Slow pinion of a servo's gear train, driving the output gear. Heights count from its lower end.

- Runs on a fixed, hardened 1.5 mm pin, greased. Radial play shows at the servo's arm, so about 0.005 mm is the aim; pins come in 0.002 mm gauges.
- Shims bound it at heights 0 and 5.46 mm, with 0.03 mm of float wanted.
- Output gear: 28 teeth, module 0.3, 20°, 8.8 mm over tips, 6 mm away, from height 2.18 to 5.43 mm.
- A separate steel wheel, 2 mm thick and 8.45 mm across, sits at the lower end and must drive it without slip.
- Torque is 0.36 N m at stall; speed is about 220 rpm.
- Ratio to the output gear: 28 : 11.
- One per servo, 4,000 a year.

Eleven teeth follow from the ratio. A profile shift of +0.85 thickens their roots and leaves a 0.78 mm rim over the pin. At stall the tooth force is at most 0.36 N m / 1.55 mm = 232 N, friction included, on a 3.25 mm face, which calls for case-hardened 16MnCr5.

The wheel needs a positive drive, and a key would cut into that rim. So the blank is turned down to 3.8 mm over the lower 2 mm, and the hob runs through both diameters in one pass. The shortened teeth become the key. The step up to 4.3 mm stops the wheel at its height, and a 0.1 mm lead helps it on. Retaining compound keeps it from sliding back off and fills the play at the teeth.

The length is 5.43 mm, which leaves the float between shims. The bore is 1.505 mm, sized by broach before hardening. Hardening moves it slightly, so the pin is picked afterwards to restore the play.

The part in FreeCAD (millimetres):

```python
"""Fourth pinion."""

import FreeCAD as App
import Part
from FreeCAD import Vector
from math import acos, cos, degrees, pi, radians, sin, tan

MODULE, PRESSURE_ANGLE = 0.3, 20  # 0.3 is the finest hob
PINION_TEETH = (7, 8, 9, 9, 11)
SHIFTS = (0.55, 0.55, 0.8, 0.8, 0.85)  # of the pinions; each wheel's makes up the centre distance
PINION_D = (2.9, 3.25, 3.65, 3.65, 4.3)
FACES = (0.6, 0.6, 0.9, 2, 3.25)  # at stall the steel flanks bear 2280 MPa at most, at the rated torque 1130
PINION_THINNING = (0.01, 0.01, 0.005, 0.002, 0.002)  # the pinion's share of each pair's backlash, which leaves its tips a land; the wheel gives the rest
STUB_D, STUB_LEAD = (2.7, 3.1, 3.1, 3.8), 0.1  # each wheel is keyed on the turned-down teeth of the next pinion
PINION_PROUD = (0, 0, 0.2, 0)  # the third pinion holds the cover's web off the fourth wheel
PIN_D = (1, 1.5)
BORE_PLAY = (0.01, 0.01, 0.005, 0.005)
SHIM_T = 0.15
END_FLOAT = 0.03
STAGE_GAP = SHIM_T + END_FLOAT
PINION_L = [FACES[k] + STAGE_GAP + FACES[k + 1] + PINION_PROUD[k] for k in range(4)]


def polar(radius, angle):
    return Vector(radius * cos(radians(angle)), radius * sin(radians(angle)), 0)


def involute(angle):
    return tan(angle) - angle


def tooth_outline(teeth, shift, backlash, tip_d, turn=0, root_gap=0):
    """Involute spur teeth, the first one centred on the angle turn."""
    pressure = radians(PRESSURE_ANGLE)
    pitch_r, tip_r = MODULE * teeth / 2, tip_d / 2
    base_r, root_r = pitch_r * cos(pressure), pitch_r + MODULE * (shift - 1.25) + root_gap
    thickness = MODULE * (pi / 2 + 2 * shift * tan(pressure)) - backlash
    foot_r = max(root_r, base_r)
    flank = [foot_r + (tip_r - foot_r) * (k / 5) ** 1.5 for k in range(6)]

    def half(r):
        return degrees(thickness / 2 / pitch_r + involute(pressure) - involute(acos(base_r / max(r, base_r))))

    edges = []
    for k in range(teeth):
        here, ahead = turn + 360 * k / teeth, turn + 360 * (k + 1) / teeth
        sides = []
        for side in (-1, 1):
            rising = []  # from the root to the tip
            if foot_r > root_r:
                rising.append(Part.LineSegment(*[polar(r, here + side * half(r)) for r in (root_r, foot_r)]).toShape())
            curve = Part.BSplineCurve()
            curve.interpolate([polar(r, here + side * half(r)) for r in flank])
            rising.append(curve.toShape())
            sides.append(rising)
        tip = Part.Arc(*[polar(tip_r, here + side * half(tip_r)) for side in (-1, 0, 1)]).toShape()
        root = Part.Arc(*[polar(root_r, a) for a in (here + half(root_r), (here + ahead) / 2, ahead - half(root_r))]).toShape()
        edges += [*sides[0], tip, *reversed(sides[1]), root]
    return Part.Face(Part.Wire(edges))


def pinion_teeth(stage):
    return PINION_TEETH[stage], SHIFTS[stage], PINION_THINNING[stage]


def pinion_blank(k):
    """Half section of the k-th compound gear's pinion before hobbing; its wheel stops on the shoulder."""
    tip_r, stub_r = PINION_D[k + 1] / 2, STUB_D[k] / 2
    return [(stub_r - STUB_LEAD, 0), (stub_r, STUB_LEAD), (stub_r, FACES[k]), (tip_r, FACES[k]), (tip_r, PINION_L[k])]


k = 3

bore_r, beyond = (PIN_D[k % 2] + BORE_PLAY[k]) / 2, PINION_D[k + 1]
teeth = tooth_outline(*pinion_teeth(k + 1), PINION_D[k + 1]).extrude(Vector(0, 0, PINION_L[k]))

# turns the stub down and leaves the bore
section = [(bore_r, 0), *pinion_blank(k)[:3], (beyond, FACES[k]), (beyond, PINION_L[k]), (bore_r, PINION_L[k])]
points = [Vector(-r, 0, z) for r, z in section]  # on -x, where the seam falls in a tooth gap
turned = Part.Face(Part.makePolygon(points + points[:1])).revolve(Vector(0, 0, 0), Vector(0, 0, 1), 360)

result = teeth.common(turned)
Part.show(result)
```
